This part hangs a floor robot's half-round bumper on its chassis, lets it move 4 mm aft and turn about 0.7 degrees either way, and closes the gap below it. With x aft and y to the right from the robot's middle, and z from the floor, the bumper's lower edge lies at z = 24, with 170 mm outside radius, and ends at x = 15; its eight screw posts stand at 164.1 mm radius, 12, 38, 64 and 92 degrees to each side of dead ahead. Four fixed 6 mm pegs at x = -147, y = ±34.1 and x = 0, y = ±155 have 8 mm shoulders at z = 22, skids beside them at z = 21.9, and 12 mm screw flanges at z = 24.3. The robot weighs 3.15 kg, hits furniture at 0.3 m/s and must pass 12 mm sills; 60,000 a year.

The bumper has to slide, turn and stop, so I put all three into one ABS moulding that opens straight up and down, with no slides.

A curved skirt 2.5 mm thick fits just inside the bumper's outline. It reaches down to z = 17, which clears the sill, and rises to 21 at its ends. Eight lugs with 2.5 mm holes take the posts' screws. Four tongues, 2 mm thick, lie between the pegs' shoulders and flanges with 0.3 mm of play.

If every slot fitted closely, the bumper couldn't turn. Only the left front slot guides, at 6.3 mm wide on its 6 mm peg; the right one is 7 mm wide. The side tongues are forks, open inward, with 2.3 mm of room outside their pegs. Their prongs, 6.5 mm wide, end the travel both ways.

The model, in CadQuery:

```python
"""Bumper retainer. The bumper floats on it: only the left front slot guides, so a blow on one side turns it about the other end's stop."""

import math
import cadquery as cq

WALL = 2
DRAFT = 1
SIDES = (-1, 1)  # left, right
SKIN_WALL = 2.5
SKIRT_Z = 24
BUMPER_END = 15
TRAVEL = 4
RETAINER_R, RETAINER_Z, RETAINER_TAPER = 168.8, 17, (50, 4)  # its lower edge rises toward the ends
POST_R = 164.1
POST_ANGLES = (12, 38, 64, 92)
TONGUE_Z, FRONT_GUIDE_X, SIDE_GUIDE_Y = SKIRT_Z - WALL, -147, 155
SWAY = 2.3
SMALL_HOLE = 2.5
SPIGOT_D = 6


def radial(r, angle):
    return r * math.cos(math.radians(angle)), r * math.sin(math.radians(angle))


def both(x, y):
    return [(x, s * y) for s in SIDES]


BEARINGS = [180 + s * a for a in POST_ANGLES for s in SIDES]
POSTS = [radial(POST_R, b) for b in BEARINGS]
FRONT_GUIDES = both(FRONT_GUIDE_X, POSTS[0][1])

inner, r = RETAINER_R - SKIN_WALL, SPIGOT_D / 2
lean = (SKIRT_Z - RETAINER_Z) * math.tan(math.radians(DRAFT))
run, up = RETAINER_TAPER
tongue_plane = cq.Workplane("XY", origin=(0, 0, TONGUE_Z))

# drafted rim, open at the back
retainer = (
    cq.Workplane("XZ")
    .polyline([(inner, SKIRT_Z), (RETAINER_R, SKIRT_Z), (RETAINER_R - lean, RETAINER_Z), (inner + lean, RETAINER_Z)])
    .close()
    .revolve(360, (0, 0), (0, 1))
)
retainer = retainer.intersect(
    cq.Workplane("XZ")
    .polyline([(-200, RETAINER_Z), (BUMPER_END - lean, RETAINER_Z), (BUMPER_END, SKIRT_Z), (-200, SKIRT_Z)])
    .close()
    .extrude(200, both=True)
)
retainer = retainer.cut(
    cq.Workplane("XZ")
    .polyline([(BUMPER_END - 2 * run, RETAINER_Z - up), (BUMPER_END + run, RETAINER_Z - up), (BUMPER_END + run, RETAINER_Z + 2 * up)])
    .close()
    .extrude(200, both=True)
)

# screw lugs and guide tongues
lug_start = POST_R - 2.8
lug = (
    tongue_plane.center(lug_start, 0)
    .box(inner + 1 - lug_start, 6, WALL, centered=(False, True, False))
    .edges("|Z and <X")
    .fillet(2.5)
)
for bearing in BEARINGS:
    retainer = retainer.union(lug.rotate((0, 0, 0), (0, 0, 1), bearing))

front = (
    tongue_plane.pushPoints([(x + 5.8 - 30, y) for x, y in FRONT_GUIDES])
    .rect(60, 11.2)
    .extrude(WALL)
    .edges("|Z")
    .edges(">X")
    .fillet(4)
)
side = (
    tongue_plane.pushPoints(both(-TRAVEL / 2, SIDE_GUIDE_Y + 8))
    .rect(TRAVEL + SPIGOT_D + 13, 24)
    .extrude(WALL)
    .edges("|Z")
    .fillet(2)
)
bound = tongue_plane.circle(inner + 1).extrude(WALL)
retainer = retainer.union(front.intersect(bound)).union(side.intersect(bound))

for (x, y), play in zip(FRONT_GUIDES, (0.15, 0.5)):
    slot = (
        tongue_plane.pushPoints([(x + (0.5 - TRAVEL) / 2, y)])
        .slot2D(TRAVEL + 0.5 + SPIGOT_D, SPIGOT_D + 2 * play)
        .extrude(WALL)
    )
    retainer = retainer.cut(slot)

forks = (
    tongue_plane.pushPoints(both(-TRAVEL / 2, SIDE_GUIDE_Y + (r + SWAY - 10) / 2))
    .rect(TRAVEL + SPIGOT_D, 10 + r + SWAY)
    .extrude(WALL)
    .edges("|Z")
    .fillet(2)
)  # their prongs end the travel
holes = tongue_plane.pushPoints(POSTS).circle(SMALL_HOLE / 2).extrude(WALL)
retainer = retainer.cut(forks).cut(holes)

result = retainer
```
